Each steered front wheel of an 80 kg patrol vehicle turns on a fixed stub axle, held in an aluminium knuckle.

Datum: the kingpin's axis, which crosses the stub axle's at right angles; mm outward along the axle.
- Knuckle: bore of 20, from -8 to 30, with a recess of 26 diameter behind -8 that is 6 deep.
- The kingpin, 11.97 diameter, passes through the stub axle at 0.
- A spacer fills 30 to 35. Two 6004 bearings (bore 20, width 12) sit at 35 to 47 and 66 to 78, with a spacer between.
- A 3 mm washer and an M16 lock nut, 16 high, clamp them.
- Wheel's middle plane at 60; tyre radius 165.
- Loads: 736 N upward and 196 N sideways at the tyre.
- Salt spray; 100 a year.

The worst section is at the knuckle's face. The wheel load gives 736 N × 30 mm = 22 N m and the side load 196 N × 165 mm = 32 N m. On 20 mm diameter, 54 N m makes 69 MPa, so 42CrMo4 has ample reserve for potholes. It is turned from bar, cross-drilled, blackened and oiled. That finish alone does not withstand salt spray, which reaches the head and the cross hole. So once the shaft is pressed in, the hole is packed with waterproof grease before the kingpin goes in, and what the pin pushes out is wiped off. The head and its recess are covered with anti-corrosion wax, which is renewed at service.

In the knuckle the shaft is 0.04 mm over the bore, for a press fit. Outside it is 0.02 under, so the bearings slide on. A 25 mm head in the recess keeps it from pulling out.

The cross hole is 12.5 mm, which leaves room to line it up with the kingpin. It weakens the shaft, but 24 mm of full section lies in the bore between hole and face and takes the bending first.

The shoulder for the thread is at 77, 1 mm inside the outer bearing, so the nut clamps the bearings and not the shoulder.

CAD program (CadQuery, mm):

```python
"""Spindle. Pressed in with its cross hole in line with the kingpin; then the hole is packed with grease and the head waxed."""

import cadquery as cq

KINGPIN_OFFSET = 60
KNUCKLE_FACE = 30
SHAFT_D = 20
BEARING_W = 12
BEARINGS_AT = (-25, 6)
FIT = 0.02


def turned(*profile):
    """A round piece from its (diameter, z) corners."""
    return (
        cq.Workplane("XZ")
        .polyline([(d / 2, z) for d, z in profile])
        .close()
        .revolve(360, (0, 0), (0, 1))
    )


SPINDLE_HEAD = (-13, -8)
SPINDLE_HOLE = 12.5
SPINDLE_SHOULDER = KINGPIN_OFFSET + BEARINGS_AT[1] + BEARING_W - 1
SPINDLE = [
    (25, SPINDLE_HEAD[0]),
    (25, SPINDLE_HEAD[1]),
    (SHAFT_D + 2 * FIT, SPINDLE_HEAD[1]),
    (SHAFT_D + 2 * FIT, KNUCKLE_FACE - 1),
    (SHAFT_D - FIT, KNUCKLE_FACE),
    (SHAFT_D - FIT, SPINDLE_SHOULDER - 0.6),
    (SHAFT_D - 1.2, SPINDLE_SHOULDER),
    (16, SPINDLE_SHOULDER),
    (16, SPINDLE_SHOULDER + 22),
    (14, SPINDLE_SHOULDER + 23),
]

spindle = turned((0, SPINDLE[0][1]), *SPINDLE, (0, SPINDLE[-1][1]))
cross_hole = cq.Workplane("XZ").circle(SPINDLE_HOLE / 2).extrude(SHAFT_D, both=True)

result = spindle.cut(cross_hole)
```
